Post wanted, four per vehicle, 2,000 a year. It carries the upper deck of a low transport robot above the frame's top plate.

Heights are from the top plate's upper face. The plate is 3 mm steel with a 9 mm hole under each post, reached from below. At 86 the post meets a flat steel bar, 20 thick, with a 6.6 mm hole, reached from above. Across the robot, measured from its centreline, the post's axis is at 123. A plastic skirt that rises and falls reaches out to 108, and a fixed plastic neck comes in to 136.

When somebody stumbles onto a corner of the deck with 1.5 kN, leverage puts about 4 kN down on the nearest post and pulls on its neighbours with up to 1.8 kN.

The deck comes off for most repairs, so the upper joint is undone often.

The room is 28 mm across, with a moving skirt on one side. An 18 mm round post leaves 6 mm to the skirt and 4 mm to the neck. Round also means that no one has to align it.

It is bright bar of free-cutting steel, faced to 86 mm and blackened. The outside stays as drawn, and only the ends are worked. Facing matters: four posts of equal length with square ends keep the deck from rocking.

Each end is tapped 18 deep. Below it is M8, for the joint that stays closed; above it is M6, to suit the hole in the bar. A 35 mm screw through the 20 mm bar leaves 15 mm in the thread, plenty for steel that is screwed again and again.

At the M8 end the ring of steel that remains is about 204 mm², so 4 kN is 20 MPa. The 1.8 kN pull is small for an M6 screw. Both ends have a 0.5 mm chamfer.

CAD program (CadQuery, mm):

```python
"""Deck support."""

import math
import cadquery as cq

DECK_FRAME_Z = 302
DECK_BEAM = 20
CORE = {3: 2.5, 4: 3.3, 5: 4.2, 6: 5, 8: 6.8, 18: 17}  # tap drills
LID_TOP = 196


def tapped(thread, z, way, depth):
    """The half section of a blind tapped hole on the axis from the end at z, with its countersink and the tap drill's run-on."""
    core, deep = CORE[thread] / 2, depth + thread * 0.6
    section = [(thread / 2 + 0.4, 0), (thread / 2, 0.4), (thread / 2, depth), (core, depth), (core, deep), (0, deep + core * math.tan(math.radians(20)))]
    return [(r, z + way * h) for r, h in section]


SUPPORT_L = DECK_FRAME_Z - DECK_BEAM - LID_TOP
SUPPORT = [(17, 0), (18, 0.5), (18, SUPPORT_L - 0.5), (17, SUPPORT_L)]  # (diameter, z)
THREAD_DEPTH = 18

profile = [
    *reversed(tapped(8, 0, 1, THREAD_DEPTH)),
    *[(d / 2, z) for d, z in SUPPORT],
    *tapped(6, SUPPORT_L, -1, THREAD_DEPTH),
]

result = cq.Workplane("XZ").polyline(profile).close().revolve(360, (0, 0, 0), (0, 1, 0))
```
